A small pusher drone needs a bracket between its motor and its plastic frame, stiff enough that nothing resonates at the propeller's 183 Hz, with 7 N of thrust pushing forward and 0.1 N m of torque; cooling air must pass through to the motor, and 10,000 are needed a year. From the centre of the motor's front face, with z up, the motor has four M3 threads at x ±9.5 and at z ±8, a shaft clip 4.5 mm across that turns just ahead of the face, and 4.4 mm air holes at 10.5 mm radius on the diagonals; three 2.6 mm leads pass side by side 12.8 mm above the shaft. The frame offers four posts for 2.2 mm screws, with tops 8 mm below the shaft, at x ±16.9, 7.5 and 37 mm ahead of the face, between side walls 41 mm apart, and it ends 4 mm ahead of the face; above the shaft, room is 17 mm high and narrows from 44 mm wide to 36 mm at its top.

Strength is easy: thrust 8 mm above the posts gives only 56 N mm. Stiffness against shake decides, so I use glass-filled nylon, PA6-GF30, injection-moulded as a cradle.

- **Plate.** It is 29 mm wide and 3.2 mm thick at the feet, thinning slightly for draft. That keeps it 0.8 mm behind the frame's end. It reaches 13.5 mm below the shaft, to back the lowest screw.
- **Gussets.** Two side webs run from near the plate's top to the front of the feet, 40 mm ahead. They turn nodding of the motor into push and pull along the feet.
- **Feet.** Each is 2 mm thick and 7.4 mm wide, with screws 29.5 mm apart. The outer edges clear the frame's walls by 0.4 mm.
- **Openings.** A 6.5 mm hole leaves 1 mm round the clip, four 4.4 mm holes lie within 0.5 mm of the motor's air holes, and a notch in the top edge passes the leads.

The first natural frequency must be confirmed by a tap test on the frame as fitted.

The part in CadQuery (millimetres):

```python
"""Motor mount. A cradle: the motor's face at y = 0, z up from the thrust line. Two deep gussets carry the plate on long feet."""

import math
import cadquery as cq

SPLIT = 36  # height of the thrust line (the shaft), from the same zero as FOOT_Z
DRAFT = 1
SCREW_HOLE = 2.4
MOTOR_Y = 357
MOTOR_HOLES = [(9.5, 0), (0, 8), (-9.5, 0), (0, -8)]  # M3 on the 16 x 19 mm cross
CLIP_D = 4.5
MOUNT_HALF, MOUNT_T, GUSSET_T = 14.5, 3.2, 1.8
FOOT_X, FOOT_Y, FOOT_Z, FOOT_T, FOOT_W = 16.9, (320, 349.5), 28, 2, 7.4
FOOT_SCREWS = [(way * FOOT_X, y) for y in FOOT_Y for way in (1, -1)]


def tan(degrees):
    return math.tan(math.radians(degrees))


def both_sides(half):
    """The closed outline of which half is the left side."""
    return [*half, *((-x, y) for x, y in half[::-1] if x)]


def fin(profile, at, thickness):
    """An upright plate with that profile (y, z), which gets thinner away from its first point."""
    def side(way):
        spots = [(at + way * (thickness / 2 - abs(z - profile[0][1]) * tan(0.6)), y, z) for y, z in profile]
        return cq.Wire.makePolygon([cq.Vector(*spot) for spot in spots], close=True)
    return cq.Workplane(obj=cq.Solid.makeLoft([side(1), side(-1)], True))


def mount_holes():
    """From the motor's face through the plate: shaft, screws and cooling air."""
    depth = MOUNT_T + 0.5
    face = cq.Workplane("XZ")
    shaft = face.circle(CLIP_D / 2 + 1).extrude(depth)
    screws = face.pushPoints(MOTOR_HOLES).circle(3.3 / 2).extrude(depth)
    air = face.polarArray(10, 45, 360, 4).circle(4.4 / 2).extrude(depth)
    return shaft.union(screws).union(air)


def plate_t(z):
    """The mount's plate is thickest at the feet."""
    return MOUNT_T - abs(z - FOOT_Z + SPLIT) * tan(0.6)


sole, toe = FOOT_Z - SPLIT, FOOT_Y[0] - 3 - MOTOR_Y
top, bottom, gusset_x = MOUNT_HALF - 0.5, 1 - MOUNT_HALF, MOUNT_HALF - GUSSET_T / 2

plate_side = (
    cq.Workplane("YZ")
    .polyline([(0, -MOUNT_HALF), (0, MOUNT_HALF), *((-plate_t(z), z) for z in (MOUNT_HALF, sole, -MOUNT_HALF))])
    .close()
    .extrude(MOUNT_HALF + 1, both=True)
)
mount = (
    cq.Workplane("XZ")
    .polyline(both_sides([(0, bottom), (6, bottom), (MOUNT_HALF, sole), (MOUNT_HALF - 0.3, top - 1), (MOUNT_HALF - 1.3, top), (4.8, top), (4.4, top - 3), (0, top - 3)]))
    .close()
    .extrude(MOUNT_T)
    .intersect(plate_side)
)

for way in (1, -1):
    foot = (
        cq.Workplane("XY", origin=(way * (MOUNT_HALF - GUSSET_T + FOOT_W / 2), (toe - 0.5) / 2, sole))
        .rect(FOOT_W, -toe - 0.5)
        .extrude(FOOT_T, taper=DRAFT)
    )
    gusset = fin(
        [(toe + 0.3, sole + 1), (-1, sole + 1), (-1, top - 1.5), (-MOUNT_T - 2, top - 1.5), (toe + 0.5, sole + FOOT_T + 3)],
        way * (gusset_x - 0.05),
        GUSSET_T - 0.2,
    )
    mount = mount.union(foot).union(gusset)

foot_holes = (
    cq.Workplane("XY", origin=(0, -MOTOR_Y, sole))
    .pushPoints(FOOT_SCREWS)
    .circle(SCREW_HOLE / 2)
    .extrude(FOOT_T)
)

result = mount.cut(mount_holes()).cut(foot_holes)
```
